- Covers the encoder on a motor's rear cap, 42 mm square, and anchors its cable. Datum: shaft axis and cap face; heights run outward.
- Inside: a board from x = -14 to 13.1, 23.2 wide, its corner beyond x = 7.8 and y = 6.1 cut away for the cover's screw; a code wheel 23.2 across, its hub 8.3 high. The 5 mm shaft ends at 10 and must be reached with a screwdriver.
- M2 threads in the cap at (11.8, 10.2), (-17.6, ±10.2).
- The 4.7 mm cable leaves toward -x, lying on the cap's plane. A metal plate, 15.4 x 18.4, centred at x = -29 on that plane, has M2 threads at y = ±5.8 and presses the jacket, which ends at x = -26. Squeeze it by about a sixth.
- A soft bush guards the exit: D-shaped waist, radius 3.2, 1.9 long, flat on the cap's plane.
- Six loose cores mustn't touch the wheel, whose disc lies at 5.1 to 5.5. They leave a plug on the board, centred on y = 0, 9 wide, its top at 4.35 and its back at x = -14.9.
- No 1 mm wire may get in. All screws M2 x 4. 3,000 a year.

At 3,000 a year a simple two-plate mould pays, and one moulding in PC can hold the cover, the cable ribs and the screw wells. It parts at the rim, and the walls have draft.

The cover is 36 x 27 mm and 10.5 mm high with 1.2 mm walls, which leaves 1 mm over the wheel's hub. A 6 mm hole in the roof lets a screwdriver reach the shaft; the gap round the shaft is 0.5 mm, too small for a 1 mm wire.

A spout 18.4 mm wide runs out to x = -37. Two ribs in it stop 3.9 mm from the plate, so the 4.7 mm jacket is squeezed by 0.8 mm. A third rib at x = -14 keeps the cores away from the wheel. The end wall is 1.6 mm thick, with a notch open at the rim, so the bush drops in with the cable already through it.

The screw heads sit deep in wells on 1.2 mm seats, because the screws are only 4 mm long.

CAD program (FreeCAD, mm):

```python
"""Encoder cover. z = 0 is the rim, on the rear cap and the plate that clamps the cable; outward is -z."""

import math

import FreeCAD as App
import Part
from FreeCAD import Vector

FRAME = 42
COVER_NEAR, COVER_H, COVER_L, COVER_R, COVER_EDGE_R = 15, 27, 10.5, 2.5, 0.6
COVER_WALL, COVER_ROOT_R, OVERRIDE_HOLE_D = 1.2, 0.4, 6
DRAFT, NOTCH_DRAFT = 1, 3
COVER_SCREWS = [(11.8, 10.2), (-17.6, -10.2), (-17.6, 10.2)]
COVER_BOSS_D = 6.4
COVER_WELL_D = 4.3
COVER_SEAT_T = 1.2
M2_CLEAR = 2.3
GUARD_X, GUARD_W, GUARD_TOP = -14, 10, -5.2  # a rib that keeps the cores off the code wheel
SPOUT_END, SPOUT_W, OUTLET_WALL = -37, 18.4, 1.6
CLAMP_X = -29
CLAMP_PITCH = 11.6
CLAMP_SCREWS = [(CLAMP_X, side * CLAMP_PITCH / 2) for side in (1, -1)]
GRIP_RIB_T, GRIP_RIB_PITCH, GRIP_GAP = 1.1, 2.8, 3.9  # two ribs squeeze the jacket against the clamp, by a sixth
BUSH_R = 3.2


def arc_wire(arcs, inset, z):
    """A closed outline of arcs and the lines between them, moved inwards by inset.

    Each arc is (x, y, radius, start, end), counterclockwise round the outline. The angles are
    those of the outward normal, and a hollow arc has a negative radius."""
    points = []
    for x, y, radius, start, end in arcs:
        r = radius - inset
        angles = [math.radians(a) for a in (start, (start + end) / 2, end)]
        points.append([Vector(x + r * math.cos(a), y + r * math.sin(a), z) for a in angles])
    edges = []
    for i, arc in enumerate(points):
        edges.append(Part.Arc(*arc).toShape())
        following = points[(i + 1) % len(points)][0]
        if (following - arc[2]).Length > 0.001:
            edges.append(Part.LineSegment(arc[2], following).toShape())
    return Part.Wire(edges)


def drafted(arcs, depth):
    """A solid from z = 0 down to -depth that narrows by the draft."""
    inset = depth * math.tan(math.radians(DRAFT))
    return Part.makeLoft([arc_wire(arcs, 0, 0), arc_wire(arcs, inset, -depth)], True, True)


def mirrored(arcs):
    """The same arcs on the other side of the x axis."""
    return [(x, -y, r, -end, -start) for x, y, r, start, end in reversed(arcs)]


def bush_outline(x, radius, flat=BUSH_R):
    """The D of a cable bush or its notch: round below, flat on top, with flanks that open for draft."""
    lean = math.radians(NOTCH_DRAFT)
    y, z = radius * math.cos(lean), -radius * math.sin(lean)
    top = y + (flat - z) * math.tan(lean)
    arc = Part.Arc(Vector(x, -y, z), Vector(x, 0, -radius), Vector(x, y, z)).toShape()
    flanks = Part.makePolygon([Vector(x, y, z), Vector(x, top, flat), Vector(x, -top, flat), Vector(x, -y, z)])
    return Part.Face(Part.Wire([arc] + flanks.Edges))


def outlet_notch(start=SPOUT_END - 1):
    """The notch for the cable bush in the end wall of the cover's spout."""
    face = bush_outline(start, BUSH_R).translated(Vector(0, 0, -BUSH_R))
    return face.extrude(Vector(SPOUT_END + 2 * OUTLET_WALL - start, 0, 0))


def cover_outline():
    """The cover on the rear cap, and its spout."""
    side = [
        (COVER_NEAR - COVER_R, COVER_H / 2 - COVER_R, COVER_R, 0, 90),
        (-FRAME / 2 + COVER_R, COVER_H / 2 - COVER_R, COVER_R, 90, 180),
        (-FRAME / 2 - 1, SPOUT_W / 2 + 1, -1, 180, 90),
        (SPOUT_END + COVER_R, SPOUT_W / 2 - COVER_R, COVER_R, 90, 180),
    ]
    return side + mirrored(side)


def room_outline():
    """The inside of the cover at the rim, round the bosses of its screws."""
    blend = 0.6
    reach = COVER_BOSS_D / 2 + blend
    near, side = COVER_NEAR - COVER_WALL, COVER_H / 2 - COVER_WALL
    spout_side, spout_end = SPOUT_W / 2 - COVER_WALL, SPOUT_END + OUTLET_WALL
    corner = COVER_R - COVER_WALL

    def on_wall(well, wall, direction):
        """Centre of the blend between a boss and a wall along x."""
        x, y = well
        return x + direction * math.sqrt(reach**2 - (wall - blend - y) ** 2), wall - blend

    def boss(well, first, last, normal=90):
        """A boss and its blends into the walls before and after it."""
        x, y = well
        a = math.degrees(math.atan2(y - first[1], x - first[0])) % 360
        b = math.degrees(math.atan2(y - last[1], x - last[0]))
        return [(*first, blend, normal, a), (x, y, -COVER_BOSS_D / 2, a, b), (*last, blend, b, 90)]

    near_well, far_well, clamp_well = COVER_SCREWS[0], COVER_SCREWS[2], CLAMP_SCREWS[0]
    x, y = near_well
    near_blend = (near - blend, y - math.sqrt(reach**2 - (near - blend - x) ** 2))
    near_boss = boss(near_well, near_blend, on_wall(near_well, side, -1), 0)
    rest = boss(far_well, on_wall(far_well, side, 1), on_wall(far_well, spout_side, -1))
    rest += boss(clamp_well, on_wall(clamp_well, spout_side, 1), on_wall(clamp_well, spout_side, -1))
    rest.append((spout_end + corner, spout_side - corner, corner, 90, 180))
    return near_boss + rest + mirrored(rest) + [(near - corner, corner - side, corner, -90, 0)]


def rib(x, width, bottom, top):
    """A rib across the cover, with half the draft."""
    wires = []
    for z in (bottom, top):
        inset = (z - bottom) * math.tan(math.radians(DRAFT / 2))
        dx, dy = GRIP_RIB_T / 2 - inset, width / 2 - inset
        corners = [(-dx, -dy), (dx, -dy), (dx, dy), (-dx, dy), (-dx, -dy)]
        wires.append(Part.makePolygon([Vector(x + px, py, z) for px, py in corners]))
    return Part.makeLoft(wires, True, True)


def cover_room():
    """The hollow of the encoder cover, round its screw wells and ribs."""
    roof = COVER_WALL - COVER_L
    ribs = [(GUARD_X, GUARD_W, GUARD_TOP), *[(CLAMP_X + side * GRIP_RIB_PITCH / 2, CLAMP_PITCH, -GRIP_GAP) for side in (1, -1)]]
    room = drafted(room_outline(), -roof)
    room = room.makeFillet(COVER_ROOT_R, [e for e in room.Edges if e.CenterOfMass.z < roof + 0.001])
    for x, width, top in ribs:
        room = room.cut(rib(x, width, roof, top))
    return room


room, notch = cover_room(), outlet_notch()
well = COVER_L - COVER_SEAT_T
cover = drafted(cover_outline(), COVER_L)
cover = cover.makeFillet(COVER_EDGE_R, [e for e in cover.Edges if e.CenterOfMass.z < -COVER_L + 0.001])
cover = cover.cut(room)
cover = cover.cut(notch)
cover = cover.cut(Part.makeCylinder(OVERRIDE_HOLE_D / 2, COVER_L + 2, Vector(0, 0, -COVER_L - 1)))
for x, y in COVER_SCREWS + CLAMP_SCREWS:
    base_r = COVER_WELL_D / 2 + well * math.tan(math.radians(DRAFT))
    cover = cover.cut(Part.makeCone(base_r, COVER_WELL_D / 2, well, Vector(x, y, -COVER_L)))
    cover = cover.cut(Part.makeCylinder(M2_CLEAR / 2, COVER_L + 2, Vector(x, y, -COVER_L - 1)))

result = cover.removeSplitter()
Part.show(result)
```
